Two plastic jaws grip the piston of a disposable syringe tip; this piece squeezes them when a hinged lever is shut. Datum: its screw seat on the lever.
- Lever: one 2.2 mm tapping screw; the seat swings 17.5 mm from the hinge, and the finger pushes 33 mm from it.
- Jaws: pressed 9.7 mm in front of the seat. Their outer lands are about 9.5 mm apart empty and 10.6 mm on a 7 mm piston. Ramps of 0.14 lead up to them.
- Force: at least 20 N on each jaw for pistons of 6.5 to 7 mm, to hold against a 7 N pull.
- Finger force to shut: up to 25 N.
- Must stay on the jaws when empty, without rattle.
- Needed: 20,000 a year, in a hand tool wiped with ethanol.

Pistons differ by 0.5 mm, so the squeeze must come from a spring, not from a fixed gap. A U of 301 spring strip, 0.6 × 10 mm, does it in one piece, pierced and bent from coil.

The arms lean inward to about 9.2 mm apart, so they nip even the empty jaws, and then flare outward to find the ramps. I estimate 45 N a side on a 7 mm piston and 30 N on 6.5 mm, to be measured. Shutting then takes 2 × 45 × (0.14 + 0.2) × 17.5/33 = 16 N at the finger.

The highest stress is in the back, beside the 2.4 mm screw hole: 45 × 9.4 N mm over a section modulus of 7.6 × 0.6²/6 = 0.456 mm³ gives about 930 MPa. Hard-rolled strip takes that, but a narrower strip would soon run out of margin. Tumbling takes off the burrs that would cut the jaws.

CAD program (CadQuery, mm):

```python
"""Clamp clip."""

import math

import cadquery as cq

SMALL_CLEAR = 2.4
CLIP_T = 0.6
CLIP_R = 2.4
CLIP_W = 10
CLIP_LINE = [(0.3, 0), (0.3, 6.2), (9.7, 4.8), (12.2, 5.9)]


def strip(line, thickness, radius, width):
    """Sheet bent along a centre line in (x, y)."""
    points = [cq.Vector(x, y, 0) for x, y in line]
    normals = [
        cq.Vector(0, 0, 1).cross((b - a).normalized())
        for a, b in zip(points, points[1:])
    ]

    # Centre, signed centre-line radius and the two normals of each bend
    bends = []
    for p, n1, n2 in zip(points[1:], normals, normals[1:]):
        r = math.copysign(radius + thickness / 2, n1.cross(n2).z)
        centre = p + (n1 + n2) * (r / (1 + n1.dot(n2)))
        bends.append((centre, r, n1, n2))

    # Out along one face of the sheet and back along the other
    t = thickness / 2
    start = points[0] + normals[0] * t
    outline = cq.Workplane("XY").moveTo(start.x, start.y)
    for c, r, n1, n2 in bends:
        a = c + n1 * (t - r)
        middle = c + (n1 + n2).normalized() * (t - r)
        b = c + n2 * (t - r)
        outline = outline.lineTo(a.x, a.y).threePointArc(middle, b)
    for end in (points[-1] + normals[-1] * t, points[-1] - normals[-1] * t):
        outline = outline.lineTo(end.x, end.y)
    for c, r, n1, n2 in reversed(bends):
        a = c - n2 * (t + r)
        middle = c - (n1 + n2).normalized() * (t + r)
        b = c - n1 * (t + r)
        outline = outline.lineTo(a.x, a.y).threePointArc(middle, b)
    end = points[0] - normals[0] * t
    return outline.lineTo(end.x, end.y).close().extrude(width / 2, both=True)


def both_arms(half):
    return [*((x, -y) for x, y in half[:0:-1]), *half[1:]]


half = CLIP_LINE
thickness = CLIP_T
radius = CLIP_R
width = CLIP_W

hole = cq.Workplane("YZ").circle(SMALL_CLEAR / 2).extrude(1, both=True)
clip = strip(both_arms(half), thickness, radius, width).cut(hole)

result = clip
```
